A small pinion is keyed on a servo motor's shaft in a robot's elbow. One axial screw keeps it there, and this part passes the screw's force to the pinion.
- Shaft: 16 mm, with an M5 thread in its end.
- Pinion: 16 mm bore with a 0.5 mm chamfer. Its end face stands 3 mm past the shaft's end. The keyway is 5 mm wide and reaches 10.3 mm from the axis.
- The screw must clamp the pinion against the shaft's shoulder, never run solid on the shaft.
- Room: the gear housing ends 4 mm past the pinion's end face, with a pocket beyond for the screw's head.
- Runs in grease at up to 3,300 rpm, reversing.
- 100 a year.

The screw's head is only 8.5 mm wide and would drop into the 16 mm bore, so a flat rim has to bridge it. I turn the washer from C45 bar and blacken it.

The rim is 23 mm across and 2 mm thick. It reaches 11.5 mm from the axis, past the top of the keyway, so it also stops the key from creeping out. Half of the 4 mm to the housing stays free.

A boss of 15.8 mm enters the bore and centres the washer, which keeps it from running out of true. The boss is 2 mm deep where the shaft lies 3 mm down. The 1 mm left over makes sure that the screw always pulls on the pinion. The hole is 5.5 mm for the M5 screw.

CAD program (CadQuery, mm):

```python
"""J3 pinion washer."""

import cadquery as cq

CLEARANCE = {3: 3.4, 4: 4.5, 5: 5.5, 6: 6.6, 8: 9, 10: 11, 12: 13.5, 16: 18}
LEAD = 0.5
MOTOR_3 = dict(spigot=3, shaft=16, reach=40, tip=5)
SPUR_3 = dict(length=39)
END_WASHER = 2


def end_washer(stage, motor):
    """Its boss fills the pinion's bore to 1 mm short of the shaft's end."""
    hole = CLEARANCE[motor["tip"]]
    boss_r = motor["shaft"] / 2 - 0.1
    rim = motor["shaft"] / 2 + 3.5
    deep = motor["spigot"] + stage["length"] - motor["reach"]

    boss = cq.Workplane("XY").circle(boss_r).extrude(-deep).faces("<Z").edges().chamfer(LEAD)
    return (
        cq.Workplane("XY")
        .circle(rim)
        .extrude(END_WASHER)
        .faces("<Z")
        .edges()
        .chamfer(0.3)
        .union(boss)
        .faces(">Z")
        .workplane()
        .hole(hole)
    )


result = end_washer(SPUR_3, MOTOR_3)
```
